- Lower half of a quadcopter's removable battery case, 50,000 a year. The pack slides in from the tail and is freed with finger and thumb.
- Datum, mm: x from the mid-plane, y aft from the pack's front face, z from its underside.
- Craft: guideway 27.6 wide. Tail wall's inner face at y 81.3; its opening widens to 35.5 between z 14.4 and 21.2.
- Two cells, each 23 × 61 × 10.5, stacked flat from y 16.1 to 77.1.
- Lid: meets the tray at z 17.5; its 1.7 mm screws come down at (±9.3, 12.5) and (±9.3, 80.8). A 1.2 mm board lies under its front, lugs of a rear cap under its back. The cap's rear wall, y 85.8 to 87, has a slot for each latch, x 13.2 to 17.9 and z 14.5 to 21.1.
- Charger board: underside z 5.9, screws at (±9.0, 4.6). Its USB socket, 7.5 × 2.5 at z 7.95, and a lamp at x 5.8, z 7.3, face forward.
- The 70 g pack pulls with up to 12 N in a hard landing.

The pack must lock and release without tools, so I mould the latches in one with the tray. ABS is stiff enough for the case and springy enough for them.

Each latch is 2.4 mm thick and 6 mm high, and runs aft from a ramped root at y 69. Its barb sits 11.8 mm from the root and catches about 0.6 mm behind the tail wall. Bending it that far strains the root by 1.5 × 2.4 × 0.6 / 11.8² = 1.6 %, about the most that ABS stands repeatedly, so the latches' life is to be tested. The tray's wall is 1.6 mm thick behind the root and 1.0 mm elsewhere. Ribbed grips reach out past the tail for the fingers.

Four posts stop 1.2 mm below the rim, so the board and the cap's lugs are clamped under the lid. They are cored from below against sink marks. Short walls, 0.4 mm off the cells' ends at the top and, with their draft, 0.24 mm at the floor, keep the cells from the screws and brace the posts.

The tray draws along z, so the USB and lamp openings in its front need slides.

The model, in CadQuery:

```python
"""Battery tray, in the craft's coordinates: y is 11 less and z 32.5 more than from the brief's datum."""

import math
import cadquery as cq

WALL, THIN = 1.2, 1.0
RIB = 0.9  # at its tip
DRAFT, RIB_DRAFT = 1.0, 0.6
PILOT = 1.35
PILOT_DEPTH = 5.0
BOSS = 3.8
SMALL_BOARD = 0.8
PACK_X = 13.5
PACK_FRONT = -11.0
PACK_END = 76.0
PACK_LOW = 32.5
PACK_SPLIT = 50.0
CELL = (23.0, 61.0, 10.5)
CELL_Y = 35.6
CELL_PLAY = 0.4
CELL_STOP_X = 7.4
PACK_SCREWS = [(9.3, 1.5), (9.3, 69.8)]
PACK_BOARD_T = 1.2
LATCH_X, LATCH_T, LATCH_ROOT, LATCH_END, LATCH_LOW, LATCH_TOP, BARB, BARB_Y = 15.1, 2.4, 58.0, 87.0, 47.3, 53.3, 0.8, 69.8  # a pinch of 3 N on each grip frees the pack before the latch meets the cap
LATCH_RAMP, LATCH_RAMP_END, LATCH_WALL, GRIP_T, GRIP_RIB, GRIP_RIBS = 30.0, 55.7, 1.6, 1.6, 0.4, (79.5, 81.5, 83.5)
CHARGER_Z = 38.4
CHARGER_SCREW = (9.0, -6.4)
USB = (7.5, 5.0, 2.5)
CHARGE_LAMP_X = 5.8


def lean(height, angle=DRAFT):
    return height * math.tan(math.radians(angle))


def both(spots):
    """Each spot on the left and on the right."""
    return [(side * x, *rest) for x, *rest in spots for side in (1, -1)]


def block(x0, x1, y0, y1, low, high, draft=0):
    """A block that has its full size at the bottom."""
    plane = cq.Workplane("XY", origin=((x0 + x1) / 2, (y0 + y1) / 2, low))
    return plane.rect(x1 - x0, y1 - y0).extrude(high - low, taper=draft)


def bosses(spots, root, tip, d):
    """Round bosses, d across at the tip, with draft toward the root."""
    cone = cq.Solid.makeCone(d / 2 + lean(tip - root), d / 2, tip - root)
    return cq.Workplane("XY", origin=(0, 0, root)).pushPoints(spots).eachpoint(lambda loc: cone.moved(loc), True, True)


def holes(spots, low, high, d):
    return cq.Workplane("XY", origin=(0, 0, low)).pushPoints(spots).circle(d / 2).extrude(high - low)


def rib(a, b, root, tip, width=RIB):
    """A rib from a to b that has its width at the tip."""
    width += 2 * lean(tip - root, RIB_DRAFT)
    angle = math.degrees(math.atan2(b[1] - a[1], b[0] - a[0]))
    plane = cq.Workplane("XY", origin=((a[0] + b[0]) / 2, (a[1] + b[1]) / 2, root))
    return plane.slot2D(math.dist(a, b) + width, width, angle).extrude(tip - root, taper=RIB_DRAFT)


def pack_body(inset, low):
    """The pack's plan, narrowing from the split down to low."""
    length = PACK_END - WALL - PACK_FRONT
    plan = cq.Sketch().rect(2 * (PACK_X - inset), length - 2 * inset).vertices().fillet(2 - inset)
    plane = cq.Workplane("XY", origin=(0, PACK_FRONT + length / 2, PACK_SPLIT))
    return plane.placeSketch(plan).extrude(low - PACK_SPLIT, taper=DRAFT)


def tray_notches():
    plane = cq.Workplane("XY", origin=(0, PACK_END - 1.5, PACK_SPLIT - PACK_BOARD_T))
    return plane.pushPoints([(x, 0) for x, _ in both(PACK_SCREWS[1:])]).rect(5.2, 4).extrude(PACK_BOARD_T + 1)


def tray_corings():
    return bosses(both(PACK_SCREWS), PACK_LOW - 1, PACK_SPLIT - PACK_BOARD_T - PILOT_DEPTH - WALL, 1.8)


def charge_windows(reach):
    """For the USB plug and the charge lamp, through the tray's nose."""
    top, inner, outer = CHARGER_Z + SMALL_BOARD, -PACK_FRONT - THIN - 0.4, reach - PACK_FRONT
    nose = cq.Workplane("XZ", origin=(0, -inner, 0))
    plug = nose.center(0, top + USB[2] / 2).rect(USB[0] + 0.5, USB[2] + 0.5).extrude(outer - inner).edges("|Y").fillet(0.6)
    lamp = nose.center(CHARGE_LAMP_X, top + 0.6).circle(1.4 / 2).extrude(outer - inner)
    return plug.union(lamp)


def latch_outline():
    """From the ramp at its root, past the barb, to a ribbed grip with a lip to pull on."""
    wall, face, grip = PACK_X - 0.5, LATCH_X + LATCH_T, LATCH_X + GRIP_T
    ramp = [(wall, LATCH_RAMP_END - (face - wall) / math.tan(math.radians(LATCH_RAMP))), (face, LATCH_RAMP_END)]
    barb = [(face, BARB_Y - 4.4), (face + BARB, BARB_Y - 0.6), (face + BARB, BARB_Y), (face, BARB_Y), (face, PACK_END), (grip, PACK_END + 2)]
    ribs = [point for y in GRIP_RIBS for point in ((grip, y - 0.5), (grip + GRIP_RIB, y - 0.2), (grip + GRIP_RIB, y + 0.2), (grip, y + 0.5))]
    lip = [(grip, LATCH_END - 1.8), (face, LATCH_END - 1.3), (face, LATCH_END - 0.4), (face - 0.4, LATCH_END)]
    return [*ramp, *barb, *ribs, *lip, (LATCH_X, LATCH_END), (LATCH_X, LATCH_ROOT + 0.6), (LATCH_X - 0.6, LATCH_ROOT), (wall, LATCH_ROOT)]


seat, ends = PACK_SPLIT - PACK_BOARD_T, [CELL_Y + way * (CELL[1] / 2 + CELL_PLAY + RIB / 2) for way in (-1, 1)]

inside = (
    bosses(both(PACK_SCREWS), PACK_LOW, seat, BOSS)
    .union(bosses(both([CHARGER_SCREW]), PACK_LOW, CHARGER_Z, BOSS))
    .cut(holes(both([CHARGER_SCREW]), PACK_LOW, CHARGER_Z, PILOT))
)
for side in (1, -1):
    # The cells' stop walls, which also tie the posts, and a thicker wall behind each latch's root
    for (x, y), end in zip(PACK_SCREWS, ends):
        inside = inside.union(rib((side * CELL_STOP_X, end), (side * PACK_X, end), PACK_LOW, seat))
        inside = inside.union(rib((side * x, y), (side * x, end + math.copysign(0.6, y - end)), PACK_LOW, seat, 2 * RIB))
    x0, x1 = sorted((side * (PACK_X - LATCH_WALL - lean(PACK_SPLIT - PACK_LOW)), side * (PACK_X + 1)))
    inside = inside.union(block(x0, x1, LATCH_RAMP_END - 13, ends[1], PACK_LOW, PACK_SPLIT, DRAFT))
inside = inside.intersect(pack_body(THIN / 2, PACK_LOW + THIN / 2))

latch = cq.Workplane("XY", origin=(0, 0, LATCH_LOW)).polyline(latch_outline()).close().extrude(LATCH_TOP - LATCH_LOW)

tray = (
    pack_body(0, PACK_LOW)
    .faces("<Z")
    .edges()
    .chamfer(0.5)
    .cut(pack_body(THIN, PACK_LOW + THIN))
    .union(inside)
    .cut(holes(both(PACK_SCREWS), seat - PILOT_DEPTH, seat, PILOT))
    .cut(tray_corings())
    .cut(tray_notches())
    .cut(charge_windows(1))
    .union(latch)
    .union(latch.mirror("YZ"))
    .cut(block(-LATCH_X, LATCH_X, PACK_FRONT, PACK_END, PACK_SPLIT, LATCH_TOP))
)

result = tray
```
